Where the mains cord leaves the foot of an impact wrench's handle, it gets bent every time the tool is put down or carried. It needs a guard that spreads the bend.

The cord is round, rubber covered and 8 mm in diameter. It leaves downwards through a 17.2 mm hole in the foot, whose floor is about 3.6 mm thick. The handle splits through this hole, so the guard can be laid in before closing. Above the floor, ribs in both halves leave a space about 3.6 mm high around the cord to hold the guard. Pulls on the cord are taken by a separate clamp higher up; the guard need only hold itself.

Expect oil, dust, and cold garages. The guard must not come out through the hole. We need 60,000 a year.

The guard must be softer at its end than at the handle, so that the cord curves gradually and does not kink at an edge. I mould it in TPE, which stays flexible, in one shot over a core pin.

Below the collar the neck is 17 mm across, 0.1 mm clear of the hole all round, and tapers to 14 mm at the tip. The bore grows from 8.2 to 9.4 mm, which also draws the core. The wall therefore falls from 4.4 mm at the foot to 2.3 mm at the tip, and stiffness falls with it. The whole piece is 60 mm long, so some 53 mm of it works outside the handle.

A collar 20.8 mm across and 3 mm thick sits in the space above the floor. It overlaps the hole's edge by 1.8 mm all round and cannot pull through while the handle is closed. The tip's outer edge is rounded 1.5 mm.

The model, in FreeCAD:

```python
"""Cord guard."""

import FreeCAD as App
import Part
from FreeCAD import Vector

GUARD = [(4.1, 0), (10.4, 0), (10.4, -3), (8.5, -3), (7, -60), (4.7, -60)]

points = [Vector(x, 0, z) for x, z in GUARD]
profile = Part.Face(Part.makePolygon(points + points[:1]))
guard = profile.revolve(Vector(0, 0, 0), Vector(0, 0, 1), 360)

# Round the outer edge of the bottom end
bottom_edges = [e for e in guard.Edges if e.BoundBox.ZMax < -59]
outer_edge = max(bottom_edges, key=lambda e: e.Length)
result = guard.makeFillet(1.5, [outer_edge])

Part.show(result)
```
